Each front wheel of a model car is held to its steering knuckle by one removable axle. Please design it; the car takes two.

Measured inward from the outer face of the outer bearing, it passes through a ball bearing (4 mm bore, 4 wide), a 3 mm spacer, a second such bearing, a 1 mm stand-off and 15 mm of knuckle. That makes 27 mm. The spacer is bored 4.1 mm, the stand-off and the knuckle 4 mm. An M3 lock nut, 4 mm high, goes on behind. The bearings' inner rings are 5.6 across and their outer rings begin at 7.6; the axle may press on the inner rings only.

The wheel's middle lies 4 mm outboard of the stand-off. It carries 20 N upward, and 10 N sideways at the floor, 32 mm below the axis. The wheel must come off with ordinary spanners. Dry, dusty floors.

A fitted bolt does the whole job: it locates the bearings, clamps the stack and comes out with one nut. It is turned from 303 stainless hexagon bar, so the head's flats come with the stock.

The shank is 3.99 mm, a sliding fit in the 4 mm bearings. The worst moment is 20 × 4 + 10 × 32 = 400 N mm, which gives 64 MPa on that diameter.

The shank ends at 25.5 mm, 1.5 mm inside the knuckle, so the nut clamps the knuckle and not a shoulder. The M3 end is 6 mm long with a 1.1 mm relief. It passes the knuckle by 4.5 mm, enough for the 4 mm nut.

The head is 5.5 mm across flats and 3 mm high. Its corners reach 6.4 mm, short of the outer ring at 7.6.

The model, in build123d:

```python
"""Stub axle. A fitted bolt through two bearings 684, their spacer and the knuckle; its head stands on z = 0 and touches only the inner ring."""

from build123d import *

LEAD_IN = 0.3
AXLE_D = 4
JOURNAL_D = AXLE_D - 0.01  # g6: the inner rings slide on by hand
STUB_L, STUB_END, STUB_HEAD = 25.5, 6, (5.5, 3)  # head: across flats, high
RELIEF_D, RELIEF_W = 2.3, 1.1  # thread relief for M3


def section(points):
    """A half section through the z axis, from (radius, z) points."""
    with BuildSketch(Plane.XZ) as half:
        Polygon(*points, align=None)
    return half.sketch


def threaded_end(shoulder, length, way):
    """An M3 end with its relief, as (radius, z) points from the shoulder to the axis."""
    points = [(RELIEF_D / 2, 0), (RELIEF_D / 2, RELIEF_W), (1.5, RELIEF_W), (1.5, length - LEAD_IN), (1.5 - LEAD_IN, length), (0, length)]
    return [(r, shoulder + way * z) for r, z in points]


def hexagon(across_flats):
    with BuildSketch() as outline:
        RegularPolygon(across_flats / 2, 6, major_radius=False)
    return outline.sketch


(across, height), taper = STUB_HEAD, (JOURNAL_D - 3) / 2
shank = [(1.5, -STUB_L), (JOURNAL_D / 2, taper - STUB_L), (JOURNAL_D / 2, 0), (0, 0)]
head, blank = hexagon(across), section([(0, 0), (across / 2 + height, 0), (across / 2, height), (0, height)])
with BuildPart() as stub:
    extrude(head, height)
    revolve(blank, Axis.Z, mode=Mode.INTERSECT)
    revolve(section([*reversed(threaded_end(-STUB_L, STUB_END, -1)), *shank]), Axis.Z)

result = stub.part
```
